Each lift motor of a drone sits at the end of a boom. This part houses the motor's mount and joins it to the boom's middle.

- Datum: the motor's axis, and the housing's mid-height.
- The motor stands on a metal plate, 85 mm across, whose underside is 9 mm up. The motor is 84 mm across and turns from 17.5 mm up.
- A 2 mm plate, 81 mm across, closes the housing from 16 to 14 mm below. It carries a controller, 58 x 30 x 13 mm.
- Four metal sleeves, 6 mm across, join the plates on a 72 mm circle.
- A 25 mm carbon tube runs along the boom and ends 46 mm from the axis.
- The boom's middle starts at 324.5 mm, 50 mm wide and 42 high, with two 4 mm dowels, 15 mm to either side and 13 up.
- Two 5.5 mm power leads pass beside the tube, one on each side, and a 1.4 mm signal lead runs with one of them.
- Thrust 110 N, torque 3.5 N m.
- 200 a year.

A round housing that flows into a hollow arm, with cable ways inside, is a natural shape for powder-printed PA12. The carbon tube carries the long bending, so the arm is mostly a 1.6 mm fairing.

The tube is held in a solid neck, 30 mm long, and again in the 5 mm end wall. Even if the neck alone took the thrust, 110 N at 59 mm would press with about 2 MPa.

The housing is 110 mm across and 32 mm high, with 14 mm round edges. Its recess is 86 mm wide, which leaves 0.5 mm round the motor's plate; the motor itself turns 1.5 mm above the housing. Four posts hold the sleeves, so metal and not nylon is clamped between the plates.

Two 8.6 mm ways run beside the tube, 18 mm off the centre, for leads of 5.5 mm; the one that also takes the signal lead has 6.9 mm to hold. Two 4.1 mm sockets in the end face take the dowels, which set the motor's lean while the adhesive cures. One shape serves front and rear.

The model, in FreeCAD:

```python
"""Boom arm. A motor cup on the origin, and the arm that runs from it to the pylon."""

import math
import FreeCAD as App
import Part
from FreeCAD import Vector

SLIP = 0.3  # play on the diameter of a printed bore
ARM = 324.5  # motor to pylon; a boom is three prints on a carbon tube
CUP_D, CUP_H, CUP_R = 110, 32, 14
ARM_ROWS = [(28, 39, 14.5), (50, 31, 15), (75, 26, 15.5), (110, 24, 16.5), (200, 24, 19), (ARM, 25, 21)]  # from the motor, half width, half height
BOOM_FULL, BOOM_WALL = 3.2, 1.6
BOOM_TUBE = (25, 23, 936)
ARM_DOWEL = (4, 10, 4, 15, 13)
MOTOR_Z = 13
MOTOR_D = 84
PLATE_BOLTS = 72
PLATE_T = 4
COOLER_T = 2
CUP_SLEEVE = (6, 3.2, MOTOR_Z - PLATE_T + CUP_H // 2 - COOLER_T)
CHANNEL_X, CHANNEL_D, NECK = 18, 8.6, (44, 74)  # cable ways beside a boom tube; the tube's socket in an arm


def blend(a, b, share):
    return tuple(u + (v - u) * share for u, v in zip(a, b))


def between(rows, x):
    """The row at x, straight between its neighbours."""
    k = min(max(sum(r[0] <= x for r in rows) - 1, 0), len(rows) - 2)
    return blend(rows[k], rows[k + 1], (x - rows[k][0]) / (rows[k + 1][0] - rows[k][0]))


def running(steps):
    """The running total of the steps, from 0."""
    run = [0]
    for step in steps:
        run.append(run[-1] + step)
    return run


def faired(rows, count, sizes=3):
    """So many rows at even steps, on curves that pass through the given ones and never overshoot them."""
    pairs = list(zip(rows, rows[1:]))
    steps = [math.hypot(b[0] - a[0], max(abs(v - u) for u, v in zip(a[1:sizes + 1], b[1:]))) for a, b in pairs]
    rates = [[(v - u) / h for u, v in zip(a, b)] for (a, b), h in zip(pairs, steps)]
    slopes = [rates[0], *([2 * p * q / (p + q) if p * q > 0 else 0 for p, q in zip(a, b)] for a, b in zip(rates, rates[1:])), rates[-1]]
    run, out = running(steps), []
    for i in range(count):
        s = run[-1] * i / (count - 1)
        k = min(sum(r <= s for r in run) - 1, len(steps) - 1)
        t, h = (s - run[k]) / steps[k], steps[k]
        out.append(tuple((1 + 2 * t) * (1 - t) ** 2 * a + t * (1 - t) ** 2 * h * p + t * t * (3 - 2 * t) * b + t * t * (t - 1) * h * q
                         for a, b, p, q in zip(rows[k], rows[k + 1], slopes[k], slopes[k + 1])))
    return out


def arch(half, high, full, count=16):
    """Evenly spaced points (x, z) over a superellipse, from +half to -half."""
    fine = []
    for k in range(401):
        c, rise = math.cos(k * math.pi / 400), math.sin(k * math.pi / 400) ** (2 / full) if 0 < k < 400 else 0
        fine.append((half * math.copysign(abs(c) ** (2 / full), c), high * rise))
    run = running(math.dist(a, b) for a, b in zip(fine, fine[1:]))
    rows = [(s, *p) for s, p in zip(run, fine)]
    return [between(rows, run[-1] * k / count)[1:] for k in range(count + 1)]


def oval(y, half, high, full):
    points = arch(half, high, full, 12)[:-1] + arch(half, -high, full, 12)[:0:-1]
    curve = Part.BSplineCurve()
    curve.interpolate(Points=[Vector(x, y, z) for x, z in points], PeriodicFlag=True,
                      Parameters=[float(k) for k in range(len(points) + 1)])
    return Part.Wire([curve.toShape()])


def arm_body(y0, y1, inset=0.0):
    rows = faired(ARM_ROWS, 60, 2)
    places = [between(rows, y0 + (y1 - y0) * k / 13) for k in range(14)]
    return Part.makeLoft([oval(y, half - inset, high - inset, BOOM_FULL) for y, half, high in places], True, False, False, 8)


def block(xs, ys, zs):
    return Part.makeBox(xs[1] - xs[0], ys[1] - ys[0], zs[1] - zs[0], Vector(xs[0], ys[0], zs[0]))


def peg(d, a, b):
    along = Vector(*b) - Vector(*a)
    return Part.makeCylinder(d / 2, along.Length, Vector(*a), along)


def socket(d, a, b, lead=0.6):
    """A bore to b, with a lead-in at its mouth a."""
    long = math.dist(a, b)
    place = App.Placement(Vector(*a), App.Rotation(Vector(0, 0, 1), Vector(*b) - Vector(*a)))
    bore = spin((0, -1), (d / 2 + lead, -1), (d / 2 + lead, 0), (d / 2, lead), (d / 2, long), (0, long))
    return bore.transformed(place.toMatrix())


def spin(*corners):
    """A profile of radii and heights, turned about z."""
    points = [Vector(0, r, z) for r, z in corners]
    return Part.Face(Part.makePolygon(points + points[:1])).revolve(Vector(0, 0, 0), Vector(0, 0, 1), 360)


def boom_bores(y0, y1):
    return [socket(BOOM_TUBE[0] + SLIP, (0, y1, 0), (0, y0, 0)), *[peg(CHANNEL_D, (x, y0 - 14, 0), (x, y1 + 1, 0)) for x in (-CHANNEL_X, CHANNEL_X)]]


low, seat, (d, long, _, x, z) = -CUP_H / 2, MOTOR_Z - PLATE_T, ARM_DOWEL
bolts = [(PLATE_BOLTS / 2 * math.cos(math.radians(a)), PLATE_BOLTS / 2 * math.sin(math.radians(a))) for a in (45, 135, 225, 315)]

room = spin((0, low - 1), (41, low - 1), (41, low + COOLER_T), (34, low + COOLER_T), (34, low + 4), (46, low + 4), (51, low + 8), (53, 0),
            (51.5, seat - 2.5), (34, seat - 2.5), (34, seat), (MOTOR_D / 2 + 1, seat), (MOTOR_D / 2 + 1, 1 - low), (0, 1 - low))
room = room.cut([peg(CUP_SLEEVE[0] + 4, (u, v, low + COOLER_T), (u, v, seat)) for u, v in bolts])
room = room.cut(block((-15, 15), (NECK[0] - 3, 60), (low + 3, seat - 1))).removeSplitter()

arm = Part.makeCylinder(CUP_D / 2, CUP_H, Vector(0, 0, low))
arm = arm.makeFillet(CUP_R, [e for e in arm.Edges if isinstance(e.Curve, Part.Circle)])
arm = arm.fuse(arm_body(ARM_ROWS[0][0], ARM)).removeSplitter()
arm = arm.cut([room, arm_body(NECK[1], ARM - 5, BOOM_WALL)])
arm = arm.cut([*boom_bores(NECK[0], ARM), *[socket(d + 0.1, (side * x, ARM, z), (side * x, ARM - long, z)) for side in (1, -1)]])
arm = arm.cut([peg(CUP_SLEEVE[0] + SLIP, (u, v, low - 1), (u, v, 1 - low)) for u, v in bolts])

result = arm.removeSplitter()
Part.show(result)
```
